Needed: 300,000 a year of an intermediate gear for a hobby servo, running greased at about 390 rpm on a fixed 1.5 mm steel pin. It links two nylon gears that share another axis, 9.0 mm away. Heights from z 0, which is 0.25 above the roof under the gear:
- Driver: 10 teeth, module 0.3, 20 degrees, shift +0.4, z -0.5 to 1.5; ratio 5.
- Driven wheel: 28 teeth, module 0.5, 25 degrees, shift -0.3, z 6.25 to 8.75.
- Between them on that axis is a pinion, 8.04 across, z 1.7 to 6.25; nothing may touch it.
- The pin's lower boss, 3.2 across, rises to z 1.8 and carries the gear; the upper boss ends at z 8.95.
- Torque at stall: 0.041 N m, for seconds.

Acetal suits a gear that runs against nylon at both ends, and it moulds precisely enough for module 0.3 teeth. Wheel and pinion are one moulding.

The 50-tooth wheel must pass under the neighbouring pinion, so it is 1.3 mm thick and ends 0.4 mm below it. A 5.6 mm hub then rises beside that pinion to z 5.85, where the 8-tooth pinion starts. At stall those teeth carry at most 0.041 N m / 2 mm = 21 N. The pinion is 2.9 mm long, to cover the whole driven wheel. With so few teeth at 25 degrees, a shift of about 0.29 is needed against undercut; it has 0.3. That leaves 0.8 mm of wall round the bore.

The underside is dished 1.8 mm deep to sit over the boss, and the float is 0.2 mm. The web is thinned to 0.8 mm inside a 1.1 mm rim. The gate is sunk in the underside, clear of the roof.

CAD program (build123d, mm):

```python
"""Second gear."""

from math import acos, cos, pi, radians, sin, tan
from build123d import *

DRAFT = 0.5
CLOSE = 0.025
INSIDE_R = 0.3
STAGES = [(0.3, 9, 51, 0.4), (0.3, 10, 50, 0.4), (0.5, 8, 28, 0.3), (0.6, 11, 27, 0.25)]  # 243 to 1 in all
TOOTH_FORMS = [(20, 1.25, 0.95), (20, 1.25, 0.95), (25, 1.15, 0.9), (25, 1.15, 0.95)]
BACKLASH = 0.12  # in modules
SWELL_ROOM = (0.03, 0.02)  # the first wheel's fine teeth are set in and thinned by this, as its nylon swells in room air
GEAR_GAP = 0.4
SECOND_Z, SECOND_WHEEL_H = 24.8, 1.3
THIRD_Z, THIRD_WHEEL_H, THIRD_H = SECOND_Z + SECOND_WHEEL_H + GEAR_GAP, 2.5, 7.05
THIRD_WHEEL_Z = THIRD_Z + THIRD_H - THIRD_WHEEL_H
SECOND_H = THIRD_Z + THIRD_H - SECOND_Z
SECOND_HUB, SECOND_DISH = (5.6, THIRD_WHEEL_Z - GEAR_GAP - SECOND_Z), (3.8, 1.8)
WEB_T, RIM_T = 0.8, 1.1
GATE_POCKET, GATE_DEPTH = (1.8, 1.2), 0.35  # the cluster gears' pin gates are sunk, so that their stubs clear the case
SECOND_GATE_X = (SECOND_HUB[0] + SECOND_DISH[0]) / 4
PIN_D = 1.5
PIN_LEAD_IN = 0.1
GEAR_BORE = PIN_D + 2 * CLOSE
ON_BASE = (Align.CENTER, Align.CENTER, Align.MIN)


def level(z):
    return Plane.XY.offset(z)


def polar(radius, angle):
    return radius * cos(angle), radius * sin(angle)


def gear_radii(stage, teeth, shift):
    """Root and tip radius; a pinion's tips are shortened to keep a land."""
    module, pinion_teeth, _, _ = STAGES[stage]
    _, dedendum, pinion_addendum = TOOTH_FORMS[stage]
    addendum = pinion_addendum if teeth == pinion_teeth else 1
    return module * (teeth / 2 - dedendum + shift), module * (teeth / 2 + addendum + shift)


def gear_outline(stage, teeth, shift, z, turn=0, thinning=0):
    """Involute spur teeth with round roots; the first tooth lies `turn` pitches from +x."""
    module, alpha = STAGES[stage][0], radians(TOOTH_FORMS[stage][0])
    root, tip = gear_radii(stage, teeth, shift)
    base = module * teeth / 2 * cos(alpha)
    foot = max(base, root + 0.3 * module)

    def half_tooth(radius):
        roll = acos(base / radius)
        return (pi / 2 + 2 * shift * tan(alpha) - BACKLASH / 2 - thinning / module) / teeth + tan(alpha) - alpha - tan(roll) + roll

    flank, pitch = (foot, (foot + tip) / 2, tip), 2 * pi / teeth
    with BuildSketch(level(z)) as outline:
        with BuildLine():
            for k in range(teeth):
                middle = (k + turn) * pitch
                rising = [polar(r, middle - half_tooth(r)) for r in flank]
                falling = [polar(r, middle + half_tooth(r)) for r in reversed(flank)]
                ThreePointArc(*rising)
                ThreePointArc(rising[-1], polar(tip, middle), falling[0])
                ThreePointArc(*falling)
                ThreePointArc(falling[-1], polar(root, middle + pitch / 2), polar(foot, middle + pitch - half_tooth(foot)))
        make_face()
    return outline.sketch


def wheel_outline(stage, z):
    module, _, teeth, shift = STAGES[stage]
    set_in, thinning = SWELL_ROOM if stage == 0 else (0, 0)
    return gear_outline(stage, teeth, -shift - set_in / module, z, thinning=thinning)


def pinion_outline(stage, z, turn=0.5):
    _, teeth, _, shift = STAGES[stage]
    return gear_outline(stage, teeth, shift, z, turn)


def web_recess(stage, hub_d, face_z, depth):
    """The ring between a wheel's hub and its rim, sunk up or down from the wheel's face, with a rounded floor."""
    _, _, teeth, shift = STAGES[stage]
    with BuildPart() as recess:
        with BuildSketch(level(face_z)):
            Circle(gear_radii(stage, teeth, -shift)[0] - RIM_T)
            Circle(hub_d / 2, mode=Mode.SUBTRACT)
        extrude(amount=depth)
        fillet(recess.edges().group_by(Axis.Z)[-1 if depth > 0 else 0], INSIDE_R)
    return recess.part


def dish(diameter, depth, z=0):
    """A round recess sunk up or down from a face, with a rounded floor."""
    with BuildPart() as recess:
        with BuildSketch(level(z)):
            Circle(diameter / 2)
        extrude(amount=depth)
        fillet(recess.edges().group_by(Axis.Z)[-1 if depth > 0 else 0], INSIDE_R)
    return recess.part


def gate_pocket(x, z, way):
    """The dimple round a pin gate, sunk up (1) or down (-1) from a face."""
    with BuildPart() as pocket:
        with Locations(Plane((x, 0, z), z_dir=(0, 0, way))):
            Cone(GATE_POCKET[0] / 2, GATE_POCKET[1] / 2, GATE_DEPTH, align=ON_BASE)
    return pocket.part


def rim(part, diameter, z, x=0):
    """The circular edges of that diameter at that height."""
    circles = part.edges().filter_by(GeomType.CIRCLE)
    return circles.filter_by(lambda e: abs(2 * e.radius - diameter) < 0.01 and (e.arc_center - Vector(x, 0, z)).length < 0.01)


def cluster_gear(stage, wheel_h, height, hub, hollow, gate_x):
    """A wheel with the next stage's pinion above it, dished underneath to sit over its shaft's boss."""
    with BuildPart() as gear:
        extrude(wheel_outline(stage, 0), wheel_h)
        with BuildSketch(level(wheel_h)):
            Circle(hub[0] / 2)
        extrude(amount=hub[1] - wheel_h, taper=DRAFT)
        extrude(pinion_outline(stage + 1, hub[1]), height - hub[1])
        add(dish(*hollow), mode=Mode.SUBTRACT)
        add(gate_pocket(gate_x, 0, 1), mode=Mode.SUBTRACT)
        Cylinder(GEAR_BORE / 2, height, align=ON_BASE, mode=Mode.SUBTRACT)
        chamfer(rim(gear, GEAR_BORE, hollow[1]), PIN_LEAD_IN)
    return gear.part


with BuildPart() as gear:
    add(cluster_gear(1, SECOND_WHEEL_H, SECOND_H, SECOND_HUB, SECOND_DISH, SECOND_GATE_X))
    add(web_recess(1, SECOND_HUB[0], SECOND_WHEEL_H, WEB_T - SECOND_WHEEL_H), mode=Mode.SUBTRACT)

result = gear.part
```
